In a rope descender this part is turned by the rope's own pull and pinches the rope's tail against a fixed block. Plan from the axle's centre; heights from the body's floor; anticlockwise opens.

- Turns on a pressed-in bush: 18.07 mm seat above height 5, 20 mm flange at 4 to 5. The axle's 19 mm head lies at 15 to 17; the cover is at 17.5.
- Closing spring round the body's 20 mm boss: 24 mm across, up to height 3.1, its 0.8 mm end pointing up at (6.3, 10.5). Its lower leg runs straight from the coil at (−7.5, 8.9) to (0.6, 15.6), where it turns down into the floor.
- Rope: 10 to 11 mm, 2.45 kN, arriving over the top from the right. Pinch 5.6 kN.
- Block face: about (−21, −17.6), (−12, −22.5), (0, −29.6), (9.7, −31.3). Never touch it.
- The 8 mm floor has a 9.6 mm wide slot at radius 24.5, stopping a 9 mm round at −28° and 43°. Its upper edge is chamfered 0.8 mm.
- Below, at −8.1 to −13.9, a pawl turns on a 9 mm pin at (21.6, −11.5) and stops on a 4 mm rib, 11 mm long, at 73°. It pushes with 2.35 kN. The handle's floor lies under pin and pawl at −14.
- Opened by a finger for loading. 4,000 a year.

Rope pull has to become pinch, so the groove is centred at (4.3, 11.3), 12.1 mm off the axle: tension turns the cam clockwise onto the block. The groove's waist radius is 15.5 mm and its corners are 6 mm, to cradle an 11 mm rope.

Groove, nose, finger horn and hollows make this a casting. It is investment cast in 420 stainless and hardened to 42 HRC against rope wear; the bush's seat is ground to 18 mm. Pockets from both faces leave a 3 mm web and 1.5 mm ribs, which keeps the sections even and the part light. The nose has two upright flutes.

A lug 9 mm wide and 16° long goes through the slot. It gives 55° of travel and ends in the pawl's pin and rib. The push acts 11.3 mm below its root: 2,350 × 11.3 / 164 ≈ 160 MPa, low for this steel. The root has a 1 mm radius.

The model, in FreeCAD:

```python
"""Cam. The plan is measured from the axle's centre; the body's floor is at level 21, not 0."""

import FreeCAD as App
import Part
from FreeCAD import Vector
from math import asin, cos, degrees, radians, sin, sqrt, tan


def polar(radius, angle, about=(0, 0)):
    return about[0] + radius * cos(radians(angle)), about[1] + radius * sin(radians(angle))


FLOOR = 21
TOP = 38
GAP = 0.3
END_PLAY = 0.1
HEAD_ROOM = 0.5
ROOT_R = 1.5
BOSS_D, BOSS_TOP = 20, 25  # lengthens the axle's seat
CAM_BASE = FLOOR + GAP
BOBBIN, BOBBIN_R, WAIST_R, WRAP = (4.3, 11.3), 19.7, 15.5, (17, 184)
CAM_PLAN = [(-14.5, 5.5, 0), (-10.2, -6, 30), (-9.4, -22.6, 3), (-5, -22.6, 3), (-2.8, -21.6, 1.5), (8, -29, 12),
            (23, -22.8, 7), (32, -7.5, 6), (23, 11, 0)]
HORN = [(26, -17.7, 0), (36, -0.7, 1), (34, 3.8, 2), (24, 7, 4), (23.9, 12, 0), (18, 0, 0)]
FLANGE_AT, FLANGE_R, ROPE = (0, 3), 24, 29.5
GROOVE = [(0, 24.8, 6), (9, 22.8, 20), (25, 22.8, 0), (25, 36.3, 0), (0, 36.3, 6)]  # for EN 1891 rope of 10 to 11 mm
GROOVE_WALL = [(-1.8, 26, 4), (4, 20, 0), (25, 20, 0), (25, 39, 0), (4, 39, 0), (-1.8, 33.8, 3)]
LOBE_POCKET = [(-7.3, 0, 0), (-6.8, -20.3, 1.5), (-2.2, -19.8, 0), (8.2, -26.7, 10), (22.5, -20.5, 5), (25.2, -12.6, 0),
               (21, -1, 25), (22.7, 10.1, 0)]
RIBS = [((0.5, 9), 113), ((5, 8), 61), ((8, 4.2), 22), ((8, -3.8), -27), ((-1.2, -8), -95)]  # root and direction
RIB, HUB_R, WEB, CAST_R = 1.5, 11.2, (28, 31), 0.9
FLUTES, FLUTE_R, FLUTE_LENGTH = [(11.7, -28.4), (16.5, -26.5)], 2, 14.5
SPRING_ROOM_D, SPRING_ROOM_TOP, SPRING_BAY = 25, 24.2, (45, 75, 105)
LUG_R, LUG_ANGLE, LUG_SPAN, LUG_D, LUG_END, LUG_ROOT_R = 24.5, -28, 16, 9, 13.5, 1
PIN_RIB, PIN_RIB_W, PIN_RIB_ANGLE = 9, 4, 68
AXLE_HEAD = 19
HEAD_T = 2
BUSH_D = 18
BUSH_FLANGE = 1
DRUM_FLOOR = 7
PAWL_ANGLE = 5
PAWL_BASE = DRUM_FLOOR + END_PLAY
PAWL = polar(LUG_R, LUG_ANGLE)
CAM_SPRING = dict(r=11.6, turns=1.75, legs=(10.5, 4), start=130)
TANG_HOLE = 2

ORIGIN = Vector(0, 0, 0)
UP = Vector(0, 0, 1)


def arc(a, b, c):
    return Part.Arc(Vector(*a), Vector(*b), Vector(*c)).toShape()


def rounded(corners):
    """A polygon with a radius at each corner. The side from the last corner to the first leads the edges."""
    points = [Vector(x, y, 0) for x, y, _ in corners]
    bends = []
    for i, (_, _, radius) in enumerate(corners):
        corner = points[i]
        back = (points[i - 1] - corner).normalize()
        ahead = (points[(i + 1) % len(points)] - corner).normalize()
        half = back.getAngle(ahead) / 2
        length = radius / tan(half)
        middle = corner + (back + ahead).normalize() * (radius / sin(half) - radius)
        bends.append((corner + back * length, middle, corner + ahead * length))
    edges = []
    for i, (start, middle, end) in enumerate(bends):
        edges.append(Part.makeLine(bends[i - 1][2], start))
        if corners[i][2]:
            edges.append(Part.Arc(start, middle, end).toShape())
    return edges


def prism(plan, z0, z1):
    """A plan drawn at level z0, carried to z1."""
    face = Part.Face(Part.Wire(plan))
    return face.translated(Vector(0, 0, z0)).extrude(Vector(0, 0, z1 - z0))


def cylinder(at, d, z0=0, z1=50, seam=0):
    """An upright cylinder, its seam at the given angle."""
    return Part.makeCylinder(d / 2, z1 - z0, Vector(*at, z0)).rotated(Vector(*at, 0), UP, seam)


def is_sharp(edge, part):
    point = edge.CenterOfMass
    a, b = [face.normalAt(*face.Surface.parameter(point)) for face in part.ancestorsOfType(edge, Part.Face)]
    return a.dot(b) < 0.99


def spring_tip(r, turns, legs, start):
    """The plan position of the upper end of a torsion spring."""
    angle = start + 360 * turns
    return polar(legs[1], angle + 90, polar(r, angle))


def lug_plan(margin=0):
    """A slot bent round the axle."""
    r = LUG_D / 2 + margin
    inner, outer = LUG_R - r, LUG_R + r
    start, middle, end = LUG_ANGLE, LUG_ANGLE + LUG_SPAN / 2, LUG_ANGLE + LUG_SPAN
    return [
        arc(polar(outer, start), polar(outer, middle), polar(outer, end)),
        arc(polar(outer, end), polar(r, end + 90, polar(LUG_R, end)), polar(inner, end)),
        arc(polar(inner, end), polar(inner, middle), polar(inner, start)),
        arc(polar(inner, start), polar(r, start - 90, polar(LUG_R, start)), polar(outer, start)),
    ]


def along_rope(section):
    """A section carried along the rope's way: straight in, round the bobbin, straight out."""
    face = Part.Face(Part.Wire(rounded(section))).rotated(ORIGIN, Vector(1, 0, 0), 90)
    face = face.translated(Vector(WAIST_R, 0, 0))
    first, last = [face.rotated(ORIGIN, UP, angle).translated(Vector(*BOBBIN, 0)) for angle in WRAP]
    return (
        first.revolve(Vector(*BOBBIN, 0), UP, WRAP[1] - WRAP[0])
        .fuse(first.extrude(Vector(*polar(40, WRAP[0] - 90), 0)))
        .fuse(last.extrude(Vector(*polar(40, WRAP[1] + 90), 0)))
        .removeSplitter()
    )


def spring_room_plan():
    """Room for the coil, and a bay for its lower leg, which leans on the bay's side until the cam is fitted."""
    r, start = SPRING_ROOM_D / 2, CAM_SPRING["start"]
    end = start - SPRING_BAY[-1] - SPRING_BAY[0]
    bay = [(*polar(r * sqrt(2), start - angle), 3) for angle in reversed(SPRING_BAY)]
    corners = [(*polar(r, end), 0), *bay, (*polar(r, start), 0)]
    coil = arc(polar(r, start), polar(r, (start + end + 360) / 2), polar(r, end))
    return [coil] + rounded(corners)[1:]


def pin():
    """The lug's pin and rib."""
    w = PIN_RIB_W / 2
    sides = Part.makePolygon([Vector(PIN_RIB, w, 0), Vector(0, w, 0), Vector(0, -w, 0), Vector(PIN_RIB, -w, 0)])
    rib = sides.Edges + [arc((PIN_RIB, -w), (PIN_RIB + w, 0), (PIN_RIB, w))]
    body = cylinder((0, 0), LUG_D, PAWL_BASE, LUG_END).fuse(prism(rib, PAWL_BASE, LUG_END)).removeSplitter()
    roots = [e for e in body.Edges if e.BoundBox.ZLength > 1 and e.CenterOfMass.x < PIN_RIB / 2]
    return (
        body.makeFillet(ROOT_R, roots)
        .rotated(ORIGIN, UP, PAWL_ANGLE + PIN_RIB_ANGLE)
        .translated(Vector(*PAWL, 0))
    )


def cells(hub_r, z0, z1):
    """The hollows between the ribs, outside a hub."""
    r = BOBBIN_R - RIB
    angle = degrees(asin((4 - BOBBIN[1]) / r))
    right, left = polar(r, angle, BOBBIN), polar(r, 180 - angle, BOBBIN)
    segment = [arc(right, polar(r, 90, BOBBIN), left), Part.makeLine(Vector(*left, 0), Vector(*right, 0))]
    hollow = prism(segment, z0, z1).fuse(prism(rounded(LOBE_POCKET), z0, z1)).removeSplitter()
    for root, angle in RIBS:
        rib = Part.makeBox(25, RIB, 50, Vector(0, -RIB / 2, 0))
        hollow = hollow.cut(rib.rotated(ORIGIN, UP, angle).translated(Vector(*root, 0)))
    return hollow.cut(cylinder((0, 0), 2 * hub_r, seam=RIBS[3][1]))  # the seam falls within a rib


def pockets():
    upper = cells(HUB_R, WEB[1], TOP)
    lower = cells(SPRING_ROOM_D / 2 + RIB, CAM_BASE, WEB[0]).cut(prism(lug_plan(LUG_ROOT_R + GAP), 0, 50))
    blocks = []
    for block in upper.Solids + lower.Solids:
        sharp = [e for e in block.Edges if e.BoundBox.ZLength > 1 and is_sharp(e, block)]
        block = block.makeFillet(CAST_R, sharp)
        at_web = [e for e in block.Edges if WEB[0] - GAP < e.CenterOfMass.z < WEB[1] + GAP]
        blocks.append(block.makeFillet(CAST_R - 0.1, at_web))
    return Part.makeCompound(blocks).cut(along_rope(GROOVE_WALL))


def flute():
    end = FLUTE_LENGTH / 2 - FLUTE_R
    profile = Part.Wire([
        arc((0, -FLUTE_LENGTH / 2), polar(FLUTE_R, -45, (0, -end)), (FLUTE_R, -end)),
        Part.makeLine(Vector(FLUTE_R, -end, 0), Vector(FLUTE_R, end, 0)),
        arc((FLUTE_R, end), polar(FLUTE_R, 45, (0, end)), (0, FLUTE_LENGTH / 2)),
        Part.makeLine(Vector(0, FLUTE_LENGTH / 2, 0), Vector(0, -FLUTE_LENGTH / 2, 0)),
    ])
    return Part.Face(profile).revolve(ORIGIN, Vector(0, 1, 0), 360).rotated(ORIGIN, Vector(1, 0, 0), 90)


cam = (
    prism(rounded(CAM_PLAN), CAM_BASE, TOP)
    .fuse(cylinder(BOBBIN, 2 * BOBBIN_R, CAM_BASE, TOP, seam=-90))
    .fuse(cylinder(FLANGE_AT, 2 * FLANGE_R, CAM_BASE, ROPE))
    .fuse(prism(rounded(HORN), ROPE, TOP))
    .removeSplitter()
    .cut(along_rope(GROOVE))
    .cut(pockets())
)
for at in FLUTES:
    cam = cam.cut(flute().translated(Vector(*at, (CAM_BASE + TOP) / 2)))

# the lug, with a fillet at its root
cam = cam.fuse(prism(lug_plan(), LUG_END, CAM_BASE))
lug_faces = [f for f in cam.Faces if f.BoundBox.ZMin < CAM_BASE - 1]
lug_root = [e for f in lug_faces for e in f.Edges if abs(e.CenterOfMass.z - CAM_BASE) < 0.001]
cam = cam.makeFillet(LUG_ROOT_R, lug_root)

cam = (
    cam.fuse(pin())
    .removeSplitter()
    .cut(cylinder((0, 0), BUSH_D))
    .cut(cylinder((0, 0), BOSS_D + 2 * GAP, 0, BOSS_TOP + BUSH_FLANGE))
    .cut(prism(spring_room_plan(), CAM_BASE, SPRING_ROOM_TOP))
    .cut(cylinder((0, 0), AXLE_HEAD + HEAD_ROOM, TOP - HEAD_T - 2 * END_PLAY))
    .cut(cylinder(spring_tip(**CAM_SPRING), TANG_HOLE, 0, WEB[0]))
)

result = cam
Part.show(result)
```
